Please design the seat for the traction battery of a driverless truck. The battery is a steel case, 185 mm wide, 150 mm deep and 300 mm high, of 19 kg, with a 3 mm chamfer round its bottom edge. It stands on a flat steel deck.

Two upright M8 rods are screwed into the deck, 103 mm to the left and right of the battery's middle. A bar across the top of the battery is drawn down on them, so the seat need only stop the battery from sliding when the truck brakes or is bumped; take 190 N in any level direction. A nut, 13 mm across flats, on each rod clamps the seat to the deck. The battery is lifted in from the front, with 30 mm of lift to set it down, and must be exchangeable in the field. Dry surroundings. 1,000 trucks a year, one each.

The rods already hold the battery down, which leaves only sideways location: a shallow tray of 2 mm galvanised sheet, laser-cut and folded.

Six lips, 25 mm high, stand round the battery with 0.5 mm of play at each side. The front and rear ones are 169 mm long. Each end has two short ones, 40 mm wide, with a gap between them. Through this gap a 40 mm wide ear runs out under the nut, so one blank gives both the lips and the fixing, with no welding. The 190 N is spread over at least 80 mm of lip.

The inside radius of the folds is 2 mm. The battery's 3 mm chamfer clears it, so the case sits flat on the floor of the tray and does not ride up on the bends.

Holes of 9 mm pass the M8 rods. Galvanised sheet is used as it comes, with no coating after folding.

The part in build123d (millimetres):

```python
"""Battery tray. Its lips locate the battery on all four sides."""

from build123d import *

SKIN = 2
SKIN_BEND = 2
BATTERY_W = 185
BATTERY_DEEP = 150
TIE_ROD_X = 103
TRAY_LIP = 25
TRAY_TAB_Y = 45
TRAY_TAB_W = 40
CLEAR = {3: 3.4, 4: 4.5, 5: 5.5, 6: 6.6, 8: 9, 10: 11, 12: 13.5}  # ISO 273
SIDES = (1, -1)
Z = Vector(0, 0, 1)
CUT = Mode.SUBTRACT


def outline(*corners):
    """A polygon; a corner's third number rounds it."""
    with BuildSketch() as face:
        Polygon(*[corner[:2] for corner in corners], align=None)
        for x, y, *radius in corners:
            if radius and radius[0]:
                fillet(face.vertices().sort_by_distance((x, y, 0))[0], radius[0])
    return face.sketch


def band(points, thickness, radius):
    """The section of a bent sheet, whose metal lies to the left of the points."""
    points = [Vector(*point) for point in points]
    normals = [Z.cross(b - a).normalized() for a, b in zip(points, points[1:])]
    near, far = [], []
    for point, before, after in zip(points, [normals[0], *normals], [*normals, normals[-1]]):
        other, turn = point + (before + after) * thickness / (1 + before.dot(after)), before.cross(after).Z
        radii = (0, 0) if abs(turn) < 1e-9 else (radius + thickness, radius) if turn > 0 else (radius, radius + thickness)
        near.append((point.X, point.Y, radii[0]))
        far.append((other.X, other.Y, radii[1]))
    return outline(*near, *reversed(far))


def both(*points):
    """The points, and their images on the left."""
    return [(side * x, *rest) for side in SIDES for x, *rest in points]


lips = lambda size: band([(-size / 2 - SKIN, TRAY_LIP), (-size / 2 - SKIN, 0), (size / 2 + SKIN, 0), (size / 2 + SKIN, TRAY_LIP)], SKIN, SKIN_BEND)
with BuildPart() as tray:
    extrude(Plane.YZ * lips(BATTERY_DEEP + 1), BATTERY_W / 2 - 8, both=True)
    for side in SIDES:
        extrude(Plane.XZ.offset(side * TRAY_TAB_Y) * lips(BATTERY_W + 1), TRAY_TAB_W / 2, both=True)
    with BuildSketch():
        RectangleRounded(2 * TIE_ROD_X + 20, 40, 6)
        with Locations(*both((TIE_ROD_X, 0))):
            Circle(CLEAR[8] / 2, mode=CUT)
    extrude(amount=SKIN)

result = tray.part
```
